Design the driven axle end of a subsea hose reel; we build twelve a year.

Everything is measured outward from the outer face of the reel's end flange. That flange is 12 mm thick, with a 40.3 mm centre hole and four M8 threads on a 76 mm circle, the first on the x axis. The screws are 25 mm long. A fixed bearing, bored 40.2 mm, runs from 98 to 125 mm, and its inner face must also stop the reel from wandering endwise. A hydraulic motor's face is at 143 mm. It takes a 25 mm shaft with an 8 × 7 × 50 key, in a bore that starts 10 mm before that face and ends 50 mm behind it.

The motor stalls at 148 N m. The bearing carries up to 1.5 kN from the hose's pull and the reel's weight. The reel turns at 30 rpm in seawater, without grease.

One turned piece of 316 steps down from the reel to the motor, and each step has a job.

A 40 mm pilot, 10 mm long, centres it in the flange. The 100 mm disc is 15 mm thick, so a 25 mm screw keeps 10 mm for the flange. At stall each of the four screws passes 148 / (4 × 0.038) = 970 N, which the clamped joint holds by friction.

The shank is 50 mm in diameter up to 97 mm. Its shoulder there stands 1 mm off the bearing and sets the end play. The 1.5 kN acts about 111 mm out, so the shank bends under 167 N m, or 14 MPa.

The journal is 40 mm and ends at 124 mm. From there a 24.98 mm end with a key seat runs to 191 mm, 2 mm short of the motor's floor. It is the most stressed section. The key seat is 4 mm deep, so I count only a 21 mm round: 16T/πd³ = 81 MPa at stall, while 316 yields in shear at about 118 MPa.

The model, in CadQuery:

```python
"""Reel stub."""

import math
import cadquery as cq


def ring_of(radius, count, start=0):
    """Points evenly spaced on a circle."""
    turns = [math.radians(start + 360 * k / count) for k in range(count)]
    return [(radius * math.cos(t), radius * math.sin(t)) for t in turns]


CLEAR = {4: 4.5, 6: 6.6, 8: 9, 10: 11, 12: 13.5, 16: 17.5, 20: 22}
KEYS = {20: (6, 6, 28, 3.5), 25: (8, 7, 50, 4), 30: (8, 7, 56, 4), 40: (12, 8, 50, 5), 50: (14, 9, 70, 5.5)}  # DIN 6885 A by shaft: width, height, length, depth of seat
KEYED_END = 25
END_PLAY = 1  # of what turns between welded or bolted cheeks
MOTOR_SPIGOT = 18
DRIVE_END, DRIVE_KEY = 48, 19  # a shaft's tip and its key's middle, behind the motor's face
BUSH_T = 30
SHAFT_D = 40
TOOL_GAP = 850
SPIDER_T = 15
REEL_WIDE = 600
REEL_T = 12
REEL_PILOT = 40
REEL_HOLES = ring_of(38, 4)
REEL_STUB_D = 50
REEL_STUB_T = 15


def key_seat(z, d=KEYED_END):
    """The seat of a parallel key on the +x side of a shaft."""
    wide, high, long, deep = KEYS[d]
    return (
        cq.Workplane("YZ")
        .workplane(offset=d / 2 - deep)
        .center(0, z)
        .slot2D(long, wide, 90)
        .extrude(high)
    )


REEL_END = REEL_WIDE / 2 + REEL_T
REEL_MOTOR_FACE = TOOL_GAP / 2 + BUSH_T
REEL_JOURNAL = REEL_MOTOR_FACE - MOTOR_SPIGOT - 1 - REEL_END  # where it ends, from the stub's flange


def reel_stub(*tip):
    thrust, pilot, r = TOOL_GAP / 2 - SPIDER_T - END_PLAY - REEL_END, REEL_PILOT / 2, REEL_STUB_D / 2
    profile = [
        (0, -10),
        (pilot - 1, -10),
        (pilot, -9),
        (pilot, 0),
        (50, 0),
        (50, REEL_STUB_T),
        (r, REEL_STUB_T),
        (r, thrust),
        (SHAFT_D / 2, thrust),
        (SHAFT_D / 2, REEL_JOURNAL - 1),
        (SHAFT_D / 2 - 1, REEL_JOURNAL),
        *tip,
    ]
    holes = cq.Workplane("XY").pushPoints(REEL_HOLES).circle(CLEAR[8] / 2).extrude(REEL_STUB_T)
    return cq.Workplane("XZ").polyline(profile).close().revolve(360, (0, 0), (0, 1)).cut(holes)


tip, r = REEL_MOTOR_FACE + DRIVE_END - REEL_END, KEYED_END / 2 - 0.01
stub = reel_stub((r, REEL_JOURNAL), (r, tip - 1), (r - 1, tip), (0, tip))

result = stub.cut(key_seat(REEL_MOTOR_FACE + DRIVE_KEY - REEL_END))
```
